A crane lifts a 40 kg class underwater vehicle by a single member that spans its two top rails. Quantity: ten a year.

- Load: 850 N straight up, through a loose shackle whose bow has 21 mm of room inside.
- The shackle must find the middle of the span by itself.
- Datum: mid-plane, at the height of the rails' axes. The rails are 169 mm either side.
- At each end the member is welded square to a plate. A 5 mm hole in the middle of each plate vents a hollow member for welding. The plates' inner faces are centred 146 mm out and 9.8 mm up, and tilted so that the member leaves them at 23° above the horizontal.
- The member's axis may rise to 80 mm above the datum.
- Sea water, with the shackle rubbing in the same place for years.

The shackle wears through any coating, so the bar is bare polished 316 tube. Its 20 mm diameter just fits the shackle's 21 mm.

Both ends point up at 23°, so one bend of 46° in the middle joins them. The crown is then the highest point, and the shackle slides there under load. The bend has a radius of 120 mm, six diameters, which lets the shackle seat on a smooth curve. It brings the crown's axis to 61 mm above the rails.

For strength I ignore any help from the arch and treat the bar as a beam between the rails: 850 × 338 / 4 = 72 N m. With a 2 mm wall the section modulus is 464 mm³, so the stress is 155 MPa, against about 205 MPa yield for annealed 316.

The ends are cut square, ready to weld to the plates.

The part in FreeCAD (millimetres):

```python
"""Lifting bar."""

import math

import FreeCAD as App
import Part
from FreeCAD import Vector

TUBE_D = 20
RAIL_X = 169
LARGE_CLAMP_HALF = 21  # DIN 3015 part 1, group 4
LIFT_SLOPE = 23
LIFT_RADIUS = 120
LIFT_WALL = 2
LIFT_PLATE = 4


def sin(angle):
    return math.sin(math.radians(angle))


def cos(angle):
    return math.cos(math.radians(angle))


def tan(angle):
    return math.tan(math.radians(angle))


LIFT_START = LARGE_CLAMP_HALF + LIFT_PLATE  # from the rail's axis to the bar's end
LIFT_END = (RAIL_X - LIFT_START * cos(LIFT_SLOPE), LIFT_START * sin(LIFT_SLOPE))

# The bend is tangent to both slopes
bend_x = LIFT_RADIUS * sin(LIFT_SLOPE)
bend_z = (RAIL_X - bend_x) * tan(LIFT_SLOPE)
top_z = bend_z + LIFT_RADIUS * (1 - cos(LIFT_SLOPE))

start = Vector(-LIFT_END[0], 0, LIFT_END[1])
bend_start = Vector(-bend_x, 0, bend_z)
bend_end = Vector(bend_x, 0, bend_z)
end = Vector(LIFT_END[0], 0, LIFT_END[1])

path = Part.Wire([
    Part.LineSegment(start, bend_start).toShape(),
    Part.Arc(bend_start, Vector(0, 0, top_z), bend_end).toShape(),
    Part.LineSegment(bend_end, end).toShape(),
])


def sweep_circle(radius):
    circle = Part.Circle(start, Vector(cos(LIFT_SLOPE), 0, sin(LIFT_SLOPE)), radius)
    return path.makePipeShell([Part.Wire([circle.toShape()])], True, False)


bar = sweep_circle(TUBE_D / 2).cut(sweep_circle(TUBE_D / 2 - LIFT_WALL))

result = bar
Part.show(result)
```
